- Holds one of a bumper's two arms to the end wall of a mobile robot.
- Datum: the wall's outer face (y = 0, outward positive) and the arm's underside (z = 0).
- Wall: M6 nuts in it at z 60 and 78, on the arm's centreline.
- Arm: steel, 34 × 6 mm, starts at y 14, with 7.5 mm holes at y 36 and 72. It is welded to the bumper bar, so its place varies a little.
- The bar's middle lies at y 141.
- Worst load: a person on the bar's end, 1230 N down at the bar.
- To one side a panel's edge is 19 mm from the centreline; to the other a tyre is 40 mm away.
- The bumper is taken off for repair from above.
- Damp greenhouse, 200 a year.

An upright face for the wall and a level one for the arm make an angle, and stock 100 × 100 × 12 mm sharp-cornered angle in 6061-T6 already has that shape. Angle with a rounded root won't do: the arm starts 2 mm from the upright leg and would ride up on it. A 34 mm slice, as wide as the arm, needs only sawing, drilling and tapping.

The foot lies under the arm, so a step on the bumper presses the arm onto it, and the bolts only keep the arm from tipping over the foot's end. It is worst loaded where it meets the upright leg: 1230 N × 129 mm over 34 × 12² / 6 = 816 mm³ gives 194 MPa, under the 240 MPa yield.

The arm's bolts screw into M6 threads through the foot, so they come out from above without a spanner below. The holes in the upright leg are 7.5 mm for M6, which takes up the scatter of the welded wall and bumper. Edges are tumbled and the piece is powder coated with its threads masked.

CAD program (FreeCAD, mm):

```python
"""Bumper bracket. A slice of angle; its heel lies on the x axis and its foot points along y.

Here z = 0 is the foot's underside, 12 below the brief's datum; the heights among the constants count from the ground.
"""

import FreeCAD as App
import Part
from FreeCAD import Vector

Y = Vector(0, 1, 0)
Z = Vector(0, 0, 1)
WIDE = {5: 6.5, 6: 7.5}  # holes that take up the scatter of bent and welded pieces
BUMPER_TOP = 228
POST_W = 34
POST_T = 12
POST_LEG = 100
POST_BOLTS_Z, ARM_BOLTS = (280, 298), (36, 72)
STAY_T = 6
ARM_Z = BUMPER_TOP - STAY_T - 2  # the arm's underside
POST_Z = ARM_Z - POST_T


def rods(points, way, d, length):
    """Cylinders that start at the points and run along way."""
    return [Part.makeCylinder(d / 2, length, Vector(*p), way) for p in points]


outline = [
    (0, 0),
    (POST_LEG, 0),
    (POST_LEG, POST_T),
    (POST_T, POST_T),
    (POST_T, POST_LEG),
    (0, POST_LEG),
    (0, 0),
]
profile = Part.Face(Part.makePolygon([Vector(-POST_W / 2, y, z) for y, z in outline]))
bracket = profile.extrude(Vector(POST_W, 0, 0))
bracket = bracket.cut(rods([(0, 0, z - POST_Z) for z in POST_BOLTS_Z], Y, WIDE[6], POST_T))
bracket = bracket.cut(rods([(0, y, 0) for y in ARM_BOLTS], Z, 6, POST_T))

result = bracket
Part.show(result)
```
